A machine cabinet has a 27 mm high gap round its waist, and we want the front and rear runs of that gap to glow as an even blue line. Take as datum the upright plane 18 mm behind the cabinet's face, at mid-width. At the rear the part lies against a flat steel bar on that plane. At the front it lies against the ends of two side strips, each 10 mm thick with its outer face 272 mm from the middle, and against the edge of a 3 mm cover sheet level with their top. The part must cover the ends of the side strips and stay behind the cabinet's face. The light comes from a self-adhesive LED strip, 500 x 10 x 2 mm and 5 W, which has to lie inside it. Indoor use, no load; 160 a year.

The part has to hide a row of LEDs, spread their light and close a corner, so I make it a solid bar of blue opal acrylic, routed from 10 mm sheet. It is 544 mm long, which brings its ends flush with the outer faces of the side strips. At 26 mm high it leaves 0.5 mm above and below in the gap, and at 10 mm thick it sits 8 mm behind the cabinet's face.

The LED strip lies against the floor of a groove in the back, 510 x 12 x 4 mm. That gives it 5 mm of play at each end and 1 mm at each side, and leaves 6 mm of acrylic in front to blur the single LEDs. The LEDs must face that floor, so the strip's own adhesive faces backward and cannot hold it there; dabs of clear neutral-cure silicone along its edges do. The groove stops 17 mm short of each end, so it never opens over the 10 mm side strips. At the rear, lands of 7 mm above and below it take the glue; at the front, the solid ends and the top 3 mm of the upper land do. The groove's corners have a 4 mm radius, which a router cutter leaves by itself.

The model, in build123d:

```python
"""End light band, drawn lying flat: its back is on the datum plane, here XY, and z points out of the cabinet."""

from build123d import *

WIDTH = 560
SIDE_X = WIDTH / 2
BAND_INSET = 8
BAND_T = 10
BAND_H = 26
BAND_X = SIDE_X - BAND_INSET - BAND_T
STRIP_GROOVE = (510, 12, 4)
CUT = Mode.SUBTRACT


def outline(w, h, r=0, x=0, y=0):
    with BuildSketch() as sketch:
        with Locations((x, y)):
            RectangleRounded(w, h, r) if r else Rectangle(w, h)
    return sketch.sketch


def strip_groove():
    return outline(*STRIP_GROOVE[:2], 4)


length = 2 * (BAND_X + BAND_T)

with BuildPart() as piece:
    extrude(outline(length, BAND_H), BAND_T)
    extrude(strip_groove(), STRIP_GROOVE[2], mode=CUT)

result = piece.part
```
